- Job: a cross pin through the end of a robot's forearm rod. It carries the hooks of two tension springs that hold the rod's ball joints together.
- Datum: the pin's middle, on the rod's axis.
- Rod end: aluminium, 16 mm across, with a reamed 5 mm hole right through. The pin stays in it for life.
- Rollers: one on each side, 12 mm long, 10 mm outside, 5.1 mm bore, centred 14.5 mm from the datum. They must turn freely, stay on, and come off when worn.
- Load: each spring pulls square to the pin at its roller's middle, 38 N in work and 58 N when the joint is sprung open.
- Motion: the rollers rock at each pick, about once a second.
- Indoors, unlubricated; rust would wear the plastic rollers.
- Quantity: 720 a year.

A plain straight pin is enough, because it can enter the hole from either side and needs no shoulder. It is turned from 303 stainless, which cuts freely and doesn't rust against the dry rollers, then ground right through to 4.97 mm. That leaves 0.03 mm in the reamed hole for retaining compound, and 0.13 mm in the rollers.

The pin bends most at the rod end's face, 8 mm from the middle. There 58 N acts on a 6.5 mm lever: 377 N mm on a modulus of 12 mm³ is 31 MPa, so nothing thicker is needed.

Each roller ends 20.5 mm out. A groove 4 mm in diameter starts at 20.7 and takes a standard 0.7 mm E-clip, which leaves the roller 0.7 mm of end play and comes off with a screwdriver. The groove lies outside the spring's load. At 46 mm long, the pin keeps 1.5 mm of metal beyond each groove. Both ends have 0.4 mm chamfers to lead it in.

The part in build123d (millimetres):

```python
"""Spring pin."""

import math
from build123d import *

SIDES = (-1, 1)
BOND_PLAY = 0.03  # for retaining compound
PIN_D = 5
PIN_L = 46
SPRING_OFF = 14.5
HOOK_L = 12
CLIP_Z, CLIP_GROOVE, CLIP_T = SPRING_OFF + HOOK_L / 2 + 0.2, 4, 0.7  # DIN 6799


def corner(before, point, after):
    """A corner as a list of one point, or rounded to its radius as the three points of an arc."""
    p, r = Vector(*point[:2]), point[2] if len(point) > 2 else 0
    if not r:
        return [p]
    u, v = (Vector(*before[:2]) - p).normalized(), (Vector(*after[:2]) - p).normalized()
    half = math.acos(u.dot(v)) / 2
    return [p + u * r / math.tan(half), p + (u + v).normalized() * (r / math.sin(half) - r), p + v * r / math.tan(half)]


def outline(points):
    """A face through (x, y) or (x, y, corner radius) points."""
    turns, edges = [corner(points[k - 1], p, points[(k + 1) % len(points)]) for k, p in enumerate(points)], []
    for turn, following in zip(turns, turns[1:] + turns[:1]):
        if len(turn) == 3:
            edges.append(Edge.make_three_point_arc(*turn))
        if (following[0] - turn[-1]).length > 1e-6:
            edges.append(Edge.make_line(turn[-1], following[0]))
    return Face(Wire(edges))


def spin(points, mode=Mode.ADD):
    """Revolves (radius, z) or (radius, z, corner radius) points about z."""
    revolve(Plane.XZ * outline(points), Axis.Z, mode=mode)


def groove(d, low, high):
    spin([(d / 2, low), (d, low), (d, high), (d / 2, high)], Mode.SUBTRACT)


PIN_GROOVE = (CLIP_Z, CLIP_Z + CLIP_T + 0.05)

r, h = (PIN_D - BOND_PLAY) / 2, PIN_L / 2
with BuildPart() as part:
    spin([(0, h), (r - 0.4, h), (r, h - 0.4), (r, 0.4 - h), (r - 0.4, -h), (0, -h)])
    for s in SIDES:
        groove(CLIP_GROOVE, *[s * z for z in PIN_GROOVE])

result = part.part
```
